- 600 a year, for the underside of an indoor delivery robot, near the floor.
- Job: close the open slot in which a motor axle lies, and press on the axle so that it can't turn or rattle.
- Slot: 15.1 mm wide, in a block 28 mm along the axle by 38 mm across, with 2 mm corners.
- Axle: its lower flat is about 9 mm wide and stands 0.3 mm proud of the block.
- Block: four tapped M4 holes about its centre, 14 mm along the axle and 24 mm across.
- Clamping force: 6 kN in all, with 8 N m of motor torque on the axle.
- Nothing may hang more than 8 mm below the axle's flat.

The clamping force sizes this piece, not the motor. Half of the 6 kN presses the cap up on each side, 12 mm from the centre, while the axle's flat ends at 4.5 mm. That bends the cap with 3000 × 7.5 = 22.5 N m. A steel section of 28 × 6 mm sees 134 MPa, well under the 235 of S235. At 4 mm it would see 300 and stay bent.

So it is a 6 mm plate, laser cut to the block's own outline, corners included, so that no edge stands out. The four screw holes are countersunk from below in a jig. The heads then lie flush, and only the 6 mm of plate hangs under the axle. It needs no locating feature, because the screws place it and the flat face does the work.

CAD program (CadQuery, mm):

```python
"""Axle cap."""

import cadquery as cq

CLEAR = {3: 3.4, 4: 4.5, 5: 5.5, 6: 6.6}
SINK = {4: 8.96, 5: 11.2}  # ISO 10642 heads
CLAMP_T = 6
CARRIER = (28, 38)
CARRIER_CORNER = 2
CLAMP_SCREWS = (14, 24)


def grid(w, h, x=0, y=0):
    """The four corners of a hole pattern about (x, y)."""
    return [(x + i * w / 2, y + j * h / 2) for j in (-1, 1) for i in (1, -1)]


CLAMP_HOLES = grid(*CLAMP_SCREWS)


cap = (
    cq.Workplane("XY")
    .rect(*CARRIER)
    .extrude(CLAMP_T)
    .edges("|Z")
    .fillet(CARRIER_CORNER)
)

result = (
    cap.faces("<Z")
    .workplane(origin=(0, 0, 0))
    .pushPoints(CLAMP_HOLES)
    .cskHole(CLEAR[4], SINK[4], 90)
)
```
